Each side of a portable ball launcher needs a soft rubbing strip at its widest place, where it meets car boots and door frames. The strip sits in a recess of 156.4 × 15.4 mm with corners of 4.2 mm radius, about 7 mm deep, whose floor has a 1.2 mm radius round its edge. From the recess's middle, 5 mm holes lie at -55, 0 and +55 mm along its length, through a wall 2.4 mm thick; behind the wall at least 6 mm are free. It should stand 3 mm or more proud, survive sun and wet, and go on by hand from outside without tools or glue. With one on each side, that makes 20,000 a year.

The strip must be soft outside and still hold itself in, which one TPU moulding can do. It is 156 × 15 mm and 12 mm high, so it stands about 5 mm out of the recess.

Solid, it would sink and be stiff. I hollow it from behind, leaving 3.5 mm at the face and side walls just under 3 mm. The hollow is 146 mm long, which makes the end walls about 5 mm thick and leaves 2.8 mm behind the end bevels. At 150 mm it would leave only 1.4 mm there, just where a door frame rubs first. The foot is rounded by 1.2 mm to seat in the recess's corner. The outer edges are rounded and the ends bevelled by 5 mm, so that they do not catch on a door frame.

Three pegs grow from the inside of the face. Each fills its 5 mm hole, then widens to 6.2 mm directly behind the 2.4 mm wall and tapers to 3.6 mm over the last 3 mm. The taper finds the hole, TPU squeezes through, and the shoulder holds. The same give lets the barbs strip out of the mould without slides.

The model, in FreeCAD:

```python
"""Lower strip."""

import math

import FreeCAD as App
import Part
from FreeCAD import Vector

WALL = 2.4
CORNER = WALL / 2  # radius in the mouldings' inside corners; round the outside it is a wall more
STRIP_W, STRIP_PEG = 15, 55
STRIP_BEVEL = 5  # at the ends
LOWER_STRIP = dict(length=156, high=12)


def oblong(w, h, r, z=0):
    x, y = w / 2 - r, h / 2 - r
    up = Vector(0, 0, 1)
    return Part.Wire([
        Part.makeLine(Vector(-x, -y - r, z), Vector(x, -y - r, z)),
        Part.makeCircle(r, Vector(x, -y, z), up, 270, 360),
        Part.makeLine(Vector(x + r, -y, z), Vector(x + r, y, z)),
        Part.makeCircle(r, Vector(x, y, z), up, 0, 90),
        Part.makeLine(Vector(x, y + r, z), Vector(-x, y + r, z)),
        Part.makeCircle(r, Vector(-x, y, z), up, 90, 180),
        Part.makeLine(Vector(-x - r, y, z), Vector(-x - r, -y, z)),
        Part.makeCircle(r, Vector(-x, -y, z), up, 180, 270),
    ])


def prism(w, h, r, height, draft):
    """The oblong drawn up from z = 0, narrowing by the draft."""
    inset = height * math.tan(math.radians(draft))
    top = oblong(w - 2 * inset, h - 2 * inset, r - inset, height)
    return Part.makeLoft([oblong(w, h, r), top], True, True)


def turned(points, x=0, y=0):
    """A section of (radius, height) turned about the vertical through x, y."""
    corners = [Vector(x + radius, y, z) for radius, z in points]
    face = Part.Face(Part.makePolygon(corners + corners[:1]))
    return face.revolve(Vector(x, y, 0), Vector(0, 0, 1), 360)


def edges_at(shape, z):
    return [e for e in shape.Edges if abs(e.CenterOfMass.z - z) < 1e-4]


STRIP_PEGS = [(-STRIP_PEG, 0), (0, 0), (STRIP_PEG, 0)]


def barbed_pegs(points, root, stem=2.55):
    """Pegs that are pushed through holes of 5 in a wall and spread behind it."""
    section = [(0, root), (stem + root / 80, root), (stem, 0.5), (2.5, 0), (2.5, -WALL), (3.1, -WALL), (1.8, -WALL - 3), (0, -WALL - 3)]
    return [turned(section, x, y) for x, y in points]


strip = LOWER_STRIP

part = prism(strip["length"], STRIP_W, 4, strip["high"], 4)
part = part.makeFillet(1.8, edges_at(part, strip["high"]))
part = part.makeFillet(CORNER, edges_at(part, 0))  # as the corner of its recess
for side in (-1, 1):
    end, high = side * strip["length"] / 2, strip["high"]
    corners = [
        Vector(end, -STRIP_W, high - STRIP_BEVEL),
        Vector(end, -STRIP_W, high),
        Vector(end - side * STRIP_BEVEL, -STRIP_W, high),
    ]
    bevel = Part.Face(Part.makePolygon(corners + corners[:1]))
    part = part.cut(bevel.extrude(Vector(0, 2 * STRIP_W, 0)))
part = part.cut(prism(strip["length"] - 10, STRIP_W - 5.6, 2, strip["high"] - 3.5, 3))  # short enough to leave 2.8 behind the bevels
part = part.multiFuse(barbed_pegs(STRIP_PEGS, strip["high"] - 3)).removeSplitter()

result = part
Part.show(result)
```
